- Carries an overload relay at the end of a contactor, off the panel.
- Datum: where the relay's flat back (y = 0) meets the plane of the contactor's mounting pad (z = 0). y points to the contactor, z up.
- Pad: starts at y = 5, with M4 threads at x = ±5, y = 10. A wall stands at y = 15.6, and pillars at x = ±14 rise to z = 19.
- Relay: its back begins at z = 17. One M4 screw comes through it at x = 22, z = 35.5, and projects 5 mm.
- A screw head on the relay's back, 5.5 mm across and 2.45 mm high, sits at x = -5.7, z = 32. It may serve to stop rotation.
- Moving parts of the contactor begin at y = 7.
- Load: a 15 N finger push towards the panel, at x = 40.5, 18.5 mm in front of the relay's back.
- Dry cabinet air; 50,000 a year.

The relay hangs in front of its support, so the push on it bends the bracket. An angle of 2 mm DC01, 19 mm wide, is strong enough. At the pad's edge 15 × 23.5 = 353 N·mm bends it: 353 / (19 × 2² / 6) = 28 N/mm². The offset twists it with 15 × 40.5 = 608 N·mm: 608 / (19 × 2² / 3) = 24 N/mm² of shear. Both are well below yield.

The foot fits between the pillars. Above them the upright widens to 38.5 mm, because the relay's screw is 22 mm off centre. That screw needs thread, so a collar is drawn 1.6 mm towards the contactor: 3.6 mm in all, about five turns.

One screw alone would let the relay turn. A 6 mm hole therefore takes the screw head on the relay's back, 28 mm away, with 0.25 mm of play all round.

The foot's 4.5 mm holes start 4 mm beyond the bend, so bending doesn't distort them. A progressive die makes the piece, and zinc protects it.

The model, in OpenSCAD:

```openscad
// Bracket. Origin: where the relay's lid and the foot's underside meet.

$fn = 96;

FREE_HOLE = 4.5;
RELAY_AT = [0, -52, 26];
WALL = 2.5;
RELAY_SCREW = [22, 18.5];
LID_SCREWS = [[-5.7, 15], [46, 42]];
BRACKET_Z = 9;
BRACKET_T = 2;
BRACKET_SCREWS = [[-5, -39.5], [5, -39.5]];

eps = 0.01;

screw = [RELAY_SCREW[0], RELAY_SCREW[1] + RELAY_AT[2] - BRACKET_Z];
head = [LID_SCREWS[0][0], LID_SCREWS[0][1] + RELAY_AT[2] - BRACKET_Z];
collar_d = 4;
collar_rim = BRACKET_T + 0.8 * BRACKET_T;


// Extrudes an XZ outline along y from y0 to y1.
module along_y(y0, y1) {
    translate([0, y1, 0])
        rotate([90, 0, 0])
            linear_extrude(y1 - y0)
                children();
}

// An L-shaped strip of thickness t, with a bend of inside radius r.
module bent(size, t, r, width) {
    translate([-width / 2, 0, 0])
        rotate([90, 0, 90])
            linear_extrude(width)
                intersection() {
                    square(size);
                    difference() {
                        offset(r = r + t) translate([r + t, r + t]) square(size);
                        offset(r = r) translate([r + t, r + t]) square(size);
                    }
                }
}

module plate(x, z, r) {
    along_y(0, BRACKET_T)
        translate([x[0] + r, z[0] + r])
            offset(r = r)
                square([x[1] - x[0] - 2 * r, z[1] - z[0] - 2 * r]);
}


difference() {
    union() {
        bent([14.7, 30], BRACKET_T, 1.5, 19);
        plate([-12, RELAY_SCREW[0] + 4.5], [25, 40], r = 2);

        // a tapped collar, drawn from the plate
        along_y(0, collar_rim)
            translate(screw) circle(d = collar_d + BRACKET_T);
    }

    along_y(-eps, collar_rim + eps)
        translate(screw) circle(d = collar_d);

    // a lid screw's head stands in it and stops the relay turning
    along_y(-eps, BRACKET_T + eps)
        translate(head) circle(d = 6);

    for (at = BRACKET_SCREWS)
        translate([at[0], at[1] - RELAY_AT[1] - WALL, -eps])
            cylinder(d = FREE_HOLE, h = BRACKET_T + 2 * eps);
}
```
